This body turns on a ceiling arm's first axis and carries the shoulder drive. Datum: J1 axis, with z = 0 on the J1 reducer's face; x points to the shoulder, y to the upper arm.

- J1 reducer: spigot 190 x 5; ten M10 at radius 108, at ±71, ±83, ±110, ±122, −42 and −56°
- Centre gear, 180 across, at z 18 to 33; seal 60 x 80 x 8 above it, round a fixed cable pipe, 60 across, that ends at z 74
- J1 motor: axis x −110, face z 74, pilot 110, four M8 on a 145 circle; its pinion, 48 across, reaches down to z 9 with its end screw
- Shoulder axis: x 150, z 217. Reducer face y 80, spigot 180 x 8, sixteen M8 on a 206 circle. Motor face y 40, pilot 110, four M8 on 145
- Stop pins: 20 mm at x 142, 35 deep; 30 mm at x 71, z 105, 45 deep from y 80
- The arm's lug sweeps past at y 83
- Shoulder motor's cover: three M5 at y −36, 127 from the shoulder axis, at 0, 70 and 140° from x toward z
- On the deck at z 74: cable post, two M5 at x −7, y −62 and x −11, y −76; cable outrigger, two M6 at x −32 and −6, y 60
- Lifting eye M10 at x 150, y 46, z 347; 6 mm pointer pin at x 203, y 60, z 97; grease outlet M8x1 at x −110, y −86, z 54
- Peak torques 2,450 and 2,500 N·m
- Grease-tight; 1,500 a year

Two drives at right angles must keep their gears and seals in line, so one stiff casting carries everything. Grey iron suits it: the mass lies close to the turning axis, and sand cores form the hollows. It is cast on its side, then milled, and the pilots are ground.

The shoulder is a barrel 262 mm across. A wall inside it, 25 mm thick and 40 at its rim, takes the motor on one side and the reducer's flange on the other, so both share one axis. At 2,500 N·m each of the sixteen M8 screws passes on 2,500 / (16 × 0.103) = 1.5 kN.

The gear room is 186 mm across and 36 mm deep, which leaves 3 mm round and above the centre gear. The lip seal sits in its roof. A gusset joins barrel and column, and a pocket lightens the column above the first stop pin's socket. The second pin has a full-depth boss that ends at y 80, 3 mm clear of the lug.

The part in build123d (millimetres):

```python
"""Turret. z = 0 lies 308 below the J1 reducer's face, so z here is the brief's z plus 308; x and y are the same."""

from collections import namedtuple
from functools import cache
from math import copysign, cos, radians, sin, sqrt, tan
from build123d import *

X, Y, Z = (1, 0, 0), (0, 1, 0), (0, 0, 1)
NY = (0, -1, 0)
NZ = (0, 0, -1)
SHOULDER_OUT, SHOULDER_UP = 150, 525
STOCK = 2.5  # on the faces of castings that are machined
LEAD = 0.6  # lead-in chamfer
DRILL_POINT = 140
PITCH = {3: 0.5, 4: 0.7, 5: 0.8, 6: 1, 8: 1.25, 10: 1.5, 12: 1.75, 16: 2}
CLEAR = {3: 3.4, 4: 4.5, 5: 5.5, 6: 6.6, 8: 9, 10: 11, 12: 13.5, 16: 18}
COVER_WALL = 3
Motor = namedtuple("Motor", "square flange pilot pilot_l pcd screw shaft shoulder seat seat_l key end_screw stator brake encoder_d encoder socket")
MOTOR_130 = Motor(130, 14, 110, 5, 145, 8, 24, 40, 19, 16, 6, 6, 118, 42, 88, 38, 24)  # J1 and J2
Reducer = namedtuple("Reducer", "flange_d flange body_d body spigot_d spigot carrier_d length input_d bore")
REDUCER_1 = Reducer(238, 54, 232, 56, 190, 5, 176, 63, 80, 64)
REDUCER_2 = Reducer(222, 15, 190, 66, 180, 8, 170, 77, 36, 0)
Gear = namedtuple("Gear", "module teeth width thin", defaults=[0.01])  # thin: off each tooth; J1's pinion and wheel so mesh with 0.12 of backlash
J1_PINION, J1_WHEEL = Gear(2, 22, 17, 0.06), Gear(2, 88, 15, 0.06)
StopPin = namedtuple("StopPin", "d deep proud")
J1_PIN = StopPin(20, 35, 20)
J2_PIN = StopPin(30, 45, 20)


def centres(a, b):
    return a.module * (a.teeth + b.teeth) / 2


def level(z):
    """The plane at height z; sketches on it read (x, y)."""
    return Plane.XY.offset(z)


def side(y):
    """The plane at y; sketches on it read (x, z)."""
    return Plane.XZ.offset(-y)


def front(x):
    """The plane at x; sketches on it read (y, z)."""
    return Plane.YZ.offset(x)


def toward(way, at=(0, 0, 0), turn=0):
    """The place at a point whose z points that way."""
    across = Vector(Y if abs(way[0]) > 0.7 else X)
    return Plane(at, x_dir=Vector(way).cross(across).cross(Vector(way)), z_dir=way).location * Rot(0, 0, turn)


def polar(radius, angle, centre=(0, 0)):
    return centre[0] + radius * cos(radians(angle)), centre[1] + radius * sin(radians(angle))


def circle_of(radius, count, first=0, centre=(0, 0)):
    return [polar(radius, first + 360 * k / count, centre) for k in range(count)]


def four(u, v, centre=(0, 0)):
    return [(centre[0] + a * u, centre[1] + b * v) for a, b in ((1, -1), (1, 1), (-1, 1), (-1, -1))]


def on(plane, points):
    return [tuple(plane.from_local_coords(p)) for p in points]


def corners(points, radius):
    """The circles (u, v, r) that round an anticlockwise polygon; a third number is that corner's own radius."""
    circles = []
    for a, b, c in zip(points[-1:] + points[:-1], points, points[1:] + points[:1]):
        back, ahead = ((Vector(*p[:2]) - Vector(*b[:2])).normalized() for p in (a, c))
        r = b[2] if len(b) > 2 else radius
        centre = Vector(*b[:2]) + (back + ahead).normalized() * (r / sin(radians(back.get_angle(ahead)) / 2))
        circles.append((centre.X, centre.Y, copysign(r, ahead.cross(back).Z)))
    return circles


def belt(circles, grow=0):
    """The outline that runs anticlockwise round circles (u, v, r); a negative r is a hollow."""
    rounds = [(Vector(u, v), r + grow) for u, v, r in circles]
    normals = []
    for (a, ra), (b, rb) in zip(rounds, rounds[1:] + rounds[:1]):
        along, lean = (b - a).normalized(), (ra - rb) / (b - a).length
        normals.append(along * lean + Vector(along.Y, -along.X) * sqrt(1 - lean * lean))
    edges = []
    for k, ((a, ra), (b, rb)) in enumerate(zip(rounds, rounds[1:] + rounds[:1])):
        come, go = normals[k - 1], normals[k]
        edges += [Edge.make_tangent_arc(a + come * ra, Vector(-come.Y, come.X), a + go * ra), Edge.make_line(a + go * ra, b + go * rb)]
    return Face(Wire(edges))


def slab(plane, circles, levels):
    """A drafted body on one outline. levels: (height, growth of the outline[, radius of the edge there])."""
    with BuildPart() as body:
        loft([plane(height) * belt(circles, grow) for height, grow, *_ in levels], ruled=True)
        for height, _, *radius in levels:
            if radius:
                fillet([e for e in body.edges() if all(abs(plane(height).to_local_coords(e @ t).Z) < 1e-4 for t in (0, 0.5, 1))], radius[0])
    return body.part


def prism(plane, circles, start, end, grow=0):
    return Solid.extrude(plane(start) * belt(circles, grow), plane(end).origin - plane(start).origin)


def turned(profile, place=Location()):
    """A body of revolution from corners (r, z[, fillet radius])."""
    with BuildPart() as body:
        with BuildSketch(Plane.XZ) as section:
            Polygon(*[p[:2] for p in profile], align=None)
            for r, z, *radius in profile:
                if radius:
                    fillet(section.vertices().sort_by_distance((r, z))[0], radius[0])
        revolve(axis=Axis.Z)
    return body.part.transform_shape(Matrix(place.wrapped.Transformation())) if place != Location() else body.part


def block(x, y, z):
    return Solid.make_box(x[1] - x[0], y[1] - y[0], z[1] - z[0], Plane((x[0], y[0], z[0])))


def rod(d, start, end, place=Location()):
    return place * Solid.make_cylinder(d / 2, end - start, level(start))


Facing = namedtuple("Facing", "name way x y z")  # the box of stock that comes off
Pocket = namedtuple("Pocket", "name way plane circles floor top")
Ledge = namedtuple("Ledge", "name way plane circles floor top width")  # a flat round an island
Seat = namedtuple("Seat", "name way points d depth lead", defaults=[0])  # points on its floor; with a lead-in it is a fit
Bore = namedtuple("Bore", Seat._fields, defaults=[0])  # finishes a seat that was roughed from the other side
BackFace = namedtuple("BackFace", Pocket._fields)  # a flat under a wall, cut through a hole in its middle
Holes = namedtuple("Holes", "name way points d depth kind through pitch point", defaults=["drill", False, None, DRILL_POINT])  # points at the mouths


def drilling(holes):
    """The drill's diameter, and the depth to which it is full."""
    if holes.kind == "tap":
        pitch = holes.pitch or PITCH[holes.d]
        return holes.d - pitch, holes.depth + 2 * pitch
    return (round(holes.d) - 0.15, holes.depth + 0.6) if holes.kind == "ream" else (holes.d, holes.depth)


def cutters(feature):
    """The solids that a feature takes away."""
    if isinstance(feature, Facing):
        return [block(feature.x, feature.y, feature.z)]
    if isinstance(feature, (Pocket, BackFace)):
        return [prism(*feature[2:6])]
    if isinstance(feature, Ledge):
        return [prism(*feature[2:7]) - prism(*feature[2:6])]
    r, depth = feature.d / 2, feature.depth
    if isinstance(feature, (Seat, Bore)):
        profile = [(0, 0), (r, 0), *([(r, depth - feature.lead)] if feature.lead else []), (r + feature.lead, depth), (0, depth)]
    elif feature.through:
        profile = [(0, -depth), (r, -depth), (r, 0), (0, 0)]
    else:
        (drill, full), tapped = drilling(feature), feature.kind == "tap"
        tip = full + drill / 2 / tan(radians(feature.point / 2))
        profile = [(0, -tip), *([(drill / 2, -full), (drill / 2, -depth)] if tapped else []), (r, -depth if tapped else -full), (r, 0), (0, 0)]
    cutter = turned(profile)
    return [toward(feature.way, point) * cutter for point in feature.points]


def machine(*setups):
    """Cuts the features of each set-up from the part that is being built."""
    for setup in setups:
        for feature in setup:
            add(cutters(feature), mode=Mode.SUBTRACT, clean=False)


def grease_port(way, point, depth):
    """A port for a taper plug M8x1 (DIN 906), drilled on into a gear room."""
    return [Holes("grease port", way, [point], 8, 11, "tap", pitch=1), Holes("grease way", way, [point], 7, depth)]


def motor_holes(motor, centre):
    return circle_of(motor.pcd / 2, 4, 45, centre)


J1_STOP_R = 142
TURRET_UNDER = 308
POST_SCREWS = [(-9, 62), (-9, 76)]  # of a cable post, about the axis that it serves
TURRET_R, TURRET_RIM, TURRET_DECK, TURRET_HALF = 136, 346, 382, 76
BARREL_R, BARREL_EDGE = 131, -18
BARREL_FACE = 80
J2_AXIS = (SHOULDER_OUT, SHOULDER_UP)
J2_CENTRE = (SHOULDER_OUT, 0, SHOULDER_UP)
J1_MOTOR_X, J2_MOTOR_FACE = -centres(J1_PINION, J1_WHEEL), 40
J1_CASE_BOLTS = [polar(108, angle) for angle in (71, 83, 110, 122, -42, -56, -71, -83, -110, -122)]
J2_CASE_BOLTS = circle_of(103, 16, 11.25)
J1_GEAR_ROOM, J1_PINION_FLOOR = 344, 315
J1_SEAL = (60, 80, 8)
J1_OUTLET = (J1_MOTOR_X, -TURRET_HALF - 10, 362)  # for spent grease
TURRET_POST = toward(Z, (0, 0, TURRET_DECK), 165)
OUTRIGGER_SCREWS = [(-32, 60), (-6, 60)]
EYE_SEAT = (SHOULDER_OUT, 46, 655)  # the eye lifts the turret alone, at assembly
J2_RANGE = (-90, 160)
J2_BUFFER_ANGLE = 270 - sum(J2_RANGE) / 2
J2_STOP_R = 137
J2_STOP = polar(J2_STOP_R, J2_BUFFER_ANGLE, J2_AXIS)
J2_MARK_ANGLE = -66
J2_POINTER = on(side(60), [polar(131.5, J2_MARK_ANGLE, J2_AXIS)])[0]  # a pin, for the arm's mastering mark
J2_COVER_RIM = 20
J2_COVER_LUGS, COVER_SCREW_OUT = (0, 70, 140), 16
COVER_LUG, COVER_NOTCH = corners(four(30, 12, (115, 0)), 5), 4  # the root of each lug stands in a notch of the cover's rim


def j2_cover_r(out):
    """The outer radius of the J2 cover's drum, which has 2 degrees of draft."""
    return BARREL_R - 0.5 - (out - J2_COVER_RIM) * tan(radians(2))


def j2_cover_screws(sunk=0):
    """Where each screw of the J2 cover lies, and which way it faces."""
    out = J2_COVER_RIM + COVER_SCREW_OUT
    ways = [Vector(cos(radians(a)), -tan(radians(2)), sin(radians(a))).normalized() for a in J2_COVER_LUGS]
    return [(tuple(Vector(at) - way * sunk), tuple(way)) for at, way in zip(on(side(-out), [polar(j2_cover_r(out), a, J2_AXIS) for a in J2_COVER_LUGS]), ways)]


TURRET_BOTTOM = [
    Facing("underside", NZ, (-160, 180), (-TURRET_R, TURRET_R), (TURRET_UNDER - 5, TURRET_UNDER)),
    Seat("pilot for the J1 case", NZ, [(0, 0, TURRET_UNDER + 6)], REDUCER_1.spigot_d, 6, LEAD),
    Seat("room for the centre gear", NZ, [(0, 0, J1_GEAR_ROOM)], 186, J1_GEAR_ROOM - TURRET_UNDER - 6),
    Seat("seat of the lip seal", NZ, [(0, 0, J1_GEAR_ROOM + J1_SEAL[2])], J1_SEAL[1], J1_SEAL[2], LEAD),
    Seat("socket of the J1 stop pin", NZ, [(J1_STOP_R, 0, TURRET_UNDER + J1_PIN.deep)], J1_PIN.d, J1_PIN.deep, LEAD),
]
TURRET_TOP = [
    Seat("seat of the eye bolt", Z, [EYE_SEAT], 50, 3),
    Pocket("deck", Z, level, corners(four(98, 96, (-90, 0)), 9), TURRET_DECK, TURRET_DECK + 4),
    Seat("pilot for the J1 motor", Z, [(J1_MOTOR_X, 0, TURRET_DECK - 6)], MOTOR_130.pilot, 6, LEAD),
    Seat("room for the pinion", Z, [(J1_MOTOR_X, 0, J1_PINION_FLOOR)], 54, TURRET_DECK - 6 - J1_PINION_FLOOR),
]
TURRET_LEFT = [
    Seat("face for the J2 case", Y, on(side(BARREL_FACE), [J2_AXIS]), 244, STOCK),
    Seat("pilot for the J2 case", Y, on(side(BARREL_FACE - 9), [J2_AXIS]), REDUCER_2.spigot_d, 9, LEAD),
    Seat("seat of the J2 buffer", Y, on(side(BARREL_FACE), [J2_STOP]), 62, STOCK),
    Seat("socket of its pin", Y, on(side(BARREL_FACE - J2_PIN.deep), [J2_STOP]), J2_PIN.d, J2_PIN.deep, LEAD),
]
TURRET_RIGHT = [
    Seat("face for the J2 motor", NY, on(side(J2_MOTOR_FACE), [J2_AXIS]), 176, STOCK),
    Seat("pilot for the J2 motor", NY, on(side(J2_MOTOR_FACE + 6), [J2_AXIS]), MOTOR_130.pilot, 6, LEAD),
]
TURRET_BOLT_SEATS = [Seat("J1 case bolts", Z, on(level(TURRET_RIM), J1_CASE_BOLTS), 19, 56)]
TURRET_JIG = [
    Holes("J1 case bolts", NZ, on(level(TURRET_UNDER), J1_CASE_BOLTS), CLEAR[10], TURRET_RIM - TURRET_UNDER, through=True),
    Holes("J1 motor", Z, on(level(TURRET_DECK), motor_holes(MOTOR_130, (J1_MOTOR_X, 0))), 8, 19, "tap"),
    Holes("cable post", Z, on(Plane(TURRET_POST), POST_SCREWS), 5, 10, "tap"),
    Holes("outrigger", Z, on(level(TURRET_DECK), OUTRIGGER_SCREWS), 6, 13, "tap"),
    Holes("J2 case", Y, [(SHOULDER_OUT + x, BARREL_FACE, SHOULDER_UP + z) for x, z in J2_CASE_BOLTS], 8, 18, "tap"),
    Holes("J2 pointer", X, [J2_POINTER], 6, 11, "ream"),
    Holes("J2 motor", NY, on(side(J2_MOTOR_FACE), motor_holes(MOTOR_130, J2_AXIS)), 8, 18, "tap"),
    Holes("lifting eye", Z, [EYE_SEAT], 10, 20, "tap"),
    *grease_port(NY, J1_OUTLET, 62),
    *[Holes("J2 cover", way, [at], 5, 10, "tap") for at, way in j2_cover_screws(COVER_WALL)],
]


def gusset_slope(grow=0):
    """All that lies under the slope by which the gusset leans against the barrel."""
    return prism(front, corners([(12, 290), (12, 508), (-104, 342), (-104, 290)], 5), -40, 340, grow)


def crowned_under(plane_z):
    """What lies below a face that has its draft both ways from y = 0."""
    return prism(front, corners([(200, plane_z + 1.5), (0, plane_z - 2.5), (-200, plane_z + 1.5), (-200, 250), (200, 250)], 5), -300, 300)


def at_cover_lugs(levels):
    return [Pos(J2_CENTRE) * Rot(0, -angle, 0) * slab(side, COVER_LUG, levels) for angle in J2_COVER_LUGS]


def turret_hollows():
    """The well for the J2 motor, and a pocket that lightens the column"""
    well = [(0, -80), (121.5, -80), (120, BARREL_EDGE - 1), (104, J2_MOTOR_FACE - STOCK, 10), (0, J2_MOTOR_FACE - STOCK)]
    return [turned(well, toward(Y, J2_CENTRE)), slab(side, corners(four(35.5, 20, (149.5, 374)), 12), [(-104, 2), (54, -3, 6)])]


@cache
def turret_outside():
    low, deck, barrel = TURRET_UNDER - 8, TURRET_DECK + STOCK + 1, toward(Y, J2_CENTRE)
    with BuildPart() as turret:
        add(turned([(0, low), (TURRET_R, low), (TURRET_R, TURRET_RIM, 4), (78, TURRET_RIM + 7), (0, TURRET_RIM + 7)]))
        add(prism(level, corners([(104, 70), (200, 68), (200, 200), (-50, 200)], 5), 290, 400), mode=Mode.SUBTRACT)
        add(slab(side, corners([(-140, low), (60, low), (60, deck), (-180, deck), (-180, 345)], 8), [(-TURRET_HALF - 10, -1.6, 4), (0, 0), (TURRET_HALF, -1.5, 4)]))
        add(slab(side, corners([(43, low), (167, low), (203, 352), (206, 460), (43, 460)], 8), [(0, 0), (72, -2, 5)]))
        add(slab(side, corners([(43, low), (167, low), (203, 352), (271, 480), (43, 480)], 8), [(-100, -2, 5), (0, 0)]) & gusset_slope())
        add(turned([(0, BARREL_EDGE), (BARREL_R - 0.6, BARREL_EDGE), (BARREL_R, 0), (119, BARREL_FACE + STOCK, 5), (0, BARREL_FACE + STOCK)], barrel))
        add(slab(side, corners(four(16, 14, (SHOULDER_OUT, EYE_SEAT[2] - 11.5)), 6), [(2, 0.4), (64, -0.9, 3)]))
        add(turned([(0, 0), (31, 0), (29, BARREL_FACE + STOCK), (0, BARREL_FACE + STOCK)], toward(Y, (J2_STOP[0], 0, J2_STOP[1]))))
        add(slab(side, corners(four(8, 16, (199, 374)), 3.5), [(0, 0), (57, -1.2, 2)]))  # pad on the column
        add(crowned_under(TURRET_UNDER - 2), mode=Mode.SUBTRACT)
        add(turret_hollows(), mode=Mode.SUBTRACT)
        add(turned([(0, 65), (85, 65, 4), (86.5, 90), (0, 90)], barrel), mode=Mode.SUBTRACT)
        root, end = J2_COVER_RIM + COVER_NOTCH - 1, J2_COVER_RIM + COVER_SCREW_OUT + 10
        steps = [(j2_cover_r(out) - under, out) for out, under in ((10, 0.5), (root, 0.5), (root, COVER_WALL + 0.05), (end, COVER_WALL + 0.05))]
        rim = turned([(100, -39), (j2_cover_r(-39) - 12, -39), *steps, (111, end)], toward(NY, J2_CENTRE))
        for lug in at_cover_lugs([(-50, -2.5), (42, 0)]):
            add(rim & lug)
    return turret.part


@cache
def turret_rooms():
    """The cores of the gear room and of the hole between J2's motor and reducer"""
    gear_room = turned([(0, 275), (89, 275), (89, J1_GEAR_ROOM - 3, 4), (34, J1_GEAR_ROOM - 3, 3), (34, 410), (0, 410)])
    pinion_room = rod(46, J1_PINION_FLOOR + 4, 410, Pos(J1_MOTOR_X, 0))
    return gear_room + pinion_room, rod(70, 20, 82, toward(Y, J2_CENTRE))


@cache
def turret_casting():
    return turret_outside() - turret_rooms()


with BuildPart() as turret:
    add(turret_casting())
    machine(TURRET_BOTTOM, TURRET_TOP, TURRET_BOLT_SEATS, TURRET_LEFT, TURRET_RIGHT, TURRET_JIG)

result = turret.part
```
